A 7.5 kg machine is carried by two folding handles. This arm joins the right-hand grip to the machine. Datum: the pivot axis where it leaves the machine's side; x outward, z up, y forward.

- It turns and slides on a fixed stud: 9.95 mm diameter to x 43, tapering to 6 mm at x 45, with its M6 end at x 75.5. A nut with a spring needs the last 12 mm and presses the arm home with 280 N.
- A fixed stop fills x 0 to 6.4. Its flat face lies at y 8.1, from z −11 to 8.
- Pushed home, the arm must be locked with the grip up and with the grip forward. Pulled out 5 mm, it must turn between the two and no further.
- The grip has an 11.04 mm spigot, 13.5 mm long, on an axis at x 55.5. The stud's 6 mm part crosses it.
- The hand puts 150 N on the grip, 56.5 mm from the pivot axis.
- 100 a year.

A square bar against a flat stop gives the lock without extra pieces. The arm is 16 mm square and its side lies 0.1 mm from the stop, so it can rock about 0.9° before a corner touches.

For the quarter turn, one corner of the first 2 mm is rounded to R8, which passes the face at 8.1 mm. Pulled out 5 mm, only 1.4 mm of the arm is still beside the stop, all of it in that root. The other corners reach 10.2 mm and end the turn at 90°.

Bending under an upright grip is small: beyond the stud's thick part, 150 N × 12.5 mm = 1.9 N·m gives about 3 MPa. The bores set the size. The 10 mm stud bore leaves 3 mm walls and the 11 mm grip socket leaves 2.5 mm. The socket is 14 mm deep, so the spigot does not bottom. A 6.6 mm hole lets the stud's thin part through to the end face at 63.5 mm.

It is milled from 6061-T6 and anodised, with 1.6 mm chamfers along its edges.

The part in OpenSCAD (millimetres):

```openscad
// Right arm. Runs along x from the machine's side, with the grip's socket facing up.

$fn = 96;

eps = 0.01;
CLEAR_6 = 6.6;
LEAD_IN = 0.5;
ARM = 16;
ARM_L = 63.5;
ARM_EDGE = 1.6;
GRIP_D = 16;
GRIP_AT = ARM_L - GRIP_D / 2;
SPIGOT_D = 11;
SPIGOT_L = 13.5;
STUD_D = 10;
STUD_BODY = 45;
ARM_ROOT = 2;

// A hole down from z = 0; a pointed one ends in the drill's cone.
module hole(d, depth, pointed = false) {
    translate([0, 0, -depth])
        cylinder(d = d, h = depth + eps);
    if (pointed)
        translate([0, 0, -depth - 0.3 * d])
            cylinder(r1 = 0, r2 = d / 2, h = 0.3 * d);
}

// A bore with a lead-in at the mouth.
module seat(d, depth, pointed = false) {
    hole(d, depth, pointed);
    translate([0, 0, -LEAD_IN])
        cylinder(r1 = d / 2, r2 = d / 2 + LEAD_IN + eps, h = LEAD_IN + eps);
}

// The square bar with its long edges chamfered.
module bar() {
    rotate([90, 0, 90])
        linear_extrude(ARM_L)
            hull() {
                square([ARM, ARM - 2 * ARM_EDGE], center = true);
                square([ARM - 2 * ARM_EDGE, ARM], center = true);
            }
}

difference() {
    bar();

    // Pushed home, the square lies against the swivel stop and is locked both ways. Pulled out, only the root is beside the stop,
    // and its one round corner lets it make a quarter turn
    translate([-eps, 0, 0])
        rotate([90, 0, 90])
            linear_extrude(ARM_ROOT + eps)
                difference() {
                    square(ARM);
                    circle(d = ARM);
                }

    // Stud's bore, and the clearance hole on through the arm
    rotate([0, -90, 0]) {
        seat(STUD_D, STUD_BODY + 1, pointed = true);
        hole(CLEAR_6, ARM_L + eps);
    }

    // Grip's socket
    translate([GRIP_AT, 0, ARM / 2])
        seat(SPIGOT_D, SPIGOT_L + 0.5);
}
```
